Suction cups on a plate gripper screw in under thin square tubes, and the tube wall can't hold their thread. Design the piece that gives them one. Three per gripper, 180 a year.

Datum is the tube's lower face. Two sit under 35 mm tube with a 2 mm wall and a flat 27 mm wide; one under 30 mm tube with a 3 mm wall and a 22 mm flat. All are mild steel and have a 17.5 mm hole on the cup's axis. Another tube slides inside the 35 mm ones, so nothing may stand through the wall.

The cup's holder has an M16 × 1.5 stud, 17 mm long with a 3 mm relief at its root, above a flat shoulder 23.6 mm across. It is tightened to 70 N m. Under the 30 mm tube a 2 mm washer, 17 × 28 mm, lies between boss and shoulder and brings the three cups level. At −70 kPa each cup pulls with up to 1.0 kN and can lever with 32 N m before it peels off.

A threaded piece welded to the tube is the simplest answer, so it has to be weldable: S235, turned from bright bar of 26 mm.

It is 18 mm high. The stud is 17 mm long and ends at least 1 mm short of the tube, so it never touches what slides inside. Without the stud's relief, about nine turns of thread engage.

The lower face takes the holder's shoulder, under the 30 mm tube through the washer. At 70 N m the stud pulls with roughly 22 kN, and on the ring between the 17 mm countersink and the 23.6 mm shoulder that is about 100 MPa, well within mild steel. This preload resists the cup's leverage.

At 26 mm the boss sits on the flat of the 35 mm tube. On the 30 mm one it overhangs the flat by 2 mm a side, and the weld fills that. The thread is tapped after welding, so heat can't distort it, and the tap runs out into the tube's hole.

CAD program (CadQuery, mm):

```python
"""Cup boss. z = 0 is its lower face, toward the cup; the tube's lower face, the datum, lies at z = 18."""

import cadquery as cq

M16F_D = 16

CUP_BOSS_D = 26
CUP_BOSS_H = 18

result = (
    cq.Workplane("XY")
    .circle(CUP_BOSS_D / 2)
    .extrude(CUP_BOSS_H)
    .edges("%CIRCLE")
    .chamfer(0.5)
    .faces("<Z")
    .workplane()
    .cskHole(M16F_D, M16F_D + 1, 90)
)
```
